- Leads pesticide from the bottom of a drone's HDPE tank to a shut-off valve.
- Tank: flat underside 37 mm across, wall 2.5 mm, with a 20 mm hole. The joint must be tight for good, and no liquid may be left standing above it.
- Valve: G3/8 male thread, 9 mm long, sealing on the face round the thread with a hexagon 20 mm across flats. Its own bore is 8 mm.
- The valve's seat may lie at most 28 mm below the tank.
- Flow 3 L/min to a pump, with only 0.05 bar at most behind it.
- 200 a year.

A joint that stays tight for good points to a weld, and HDPE welds best to HDPE. A round part can be spin-welded, so I turn it from bar; 200 a year don't pay for an injection mould.

- A 19.9 mm spigot centres it in the hole. Spin welding melts about 0.5 mm off the joint, so a spigot as long as the wall is thick would end that much proud inside and hold pesticide back. This one is 1.5 mm long, and ends about 0.5 mm below the tank's floor.
- A flange of 32 × 3 mm gives the weld its area and fits the 37 mm flat.
- The barrel is 26 mm thick, which leaves 4.7 mm of plastic round the G3/8 thread. The thread is 11 mm deep for the valve's 9 mm. Its core is drilled 15.25 mm before it is tapped; 15.5 mm would be 0.1 mm more than G3/8 allows.
- The lower face is 24 mm across inside its chamfer, enough for the valve's hexagon and seal.
- The 13 mm bore is wider than the valve's 8 mm, so it doesn't throttle the flow.

The seat lies 26 mm below the tank, less the 0.5 mm or so that the weld melts.

The model, in build123d:

```python
"""Tank outlet. Spin-welded into the bottom of the tank; G3/8 for the valve."""

from build123d import *

G38 = 16.66
G38_CORE = 15.25  # tapping drill
TANK_WALL = 2.5
SPIGOT_LENGTH = TANK_WALL - 1  # the weld melts about 0.5 mm, and the spigot must still end below the tank's floor
OUTLET_HOLE = 20
OUTLET_D, OUTLET_LENGTH, OUTLET_FLANGE_D, OUTLET_FLANGE, OUTLET_BORE, OUTLET_THREAD, OUTLET_SEAT = 26, 26, 32, 3, 13, 11, 14
Z = Vector(0, 0, 1)
STANDING = (Align.CENTER, Align.CENTER, Align.MIN)


def facing(at, way, x_dir=None):
    """A place whose z axis points that way."""
    return Location(Plane(origin=at, z_dir=way, x_dir=x_dir))


def outline(points, plane=Plane.XY):
    """A sketch through corner points; a third number rounds that corner."""
    with BuildSketch(plane) as sketch:
        with BuildLine():
            Polyline(*[p[:2] for p in points], close=True)
        make_face()
        for p in points:
            if len(p) == 3:
                fillet(sketch.vertices().sort_by_distance((*p[:2], 0))[0], p[2])
    return sketch.sketch


def half_section(points):
    """Radius and height of a round piece."""
    return outline(points, Plane.XZ)


def rod(at, direction, d, length, mode=Mode.ADD):
    with Locations(facing(at, direction)):
        Cylinder(d / 2, length, align=STANDING, mode=mode)


def hole(at, direction, d, depth, lead_in=0):
    rod(at, direction, d, depth, Mode.SUBTRACT)
    if lead_in:
        with Locations(facing(at, direction)):
            Cone(d / 2 + lead_in, d / 2, lead_in, align=STANDING, mode=Mode.SUBTRACT)


spigot = OUTLET_HOLE / 2 - 0.05
with BuildPart() as outlet:
    revolve(half_section([(0, SPIGOT_LENGTH), (spigot, SPIGOT_LENGTH), (spigot, 0), (OUTLET_FLANGE_D / 2, 0), (OUTLET_FLANGE_D / 2, -OUTLET_FLANGE),
                          (OUTLET_D / 2, -OUTLET_FLANGE), (OUTLET_D / 2, 1 - OUTLET_LENGTH), (OUTLET_D / 2 - 1, -OUTLET_LENGTH), (0, -OUTLET_LENGTH)]), Axis.Z)
    for d, depth in ((OUTLET_BORE, OUTLET_LENGTH + TANK_WALL), (G38_CORE, OUTLET_SEAT), (G38, OUTLET_THREAD)):
        hole((0, 0, -OUTLET_LENGTH), Z, d, depth)

result = outlet.part
```
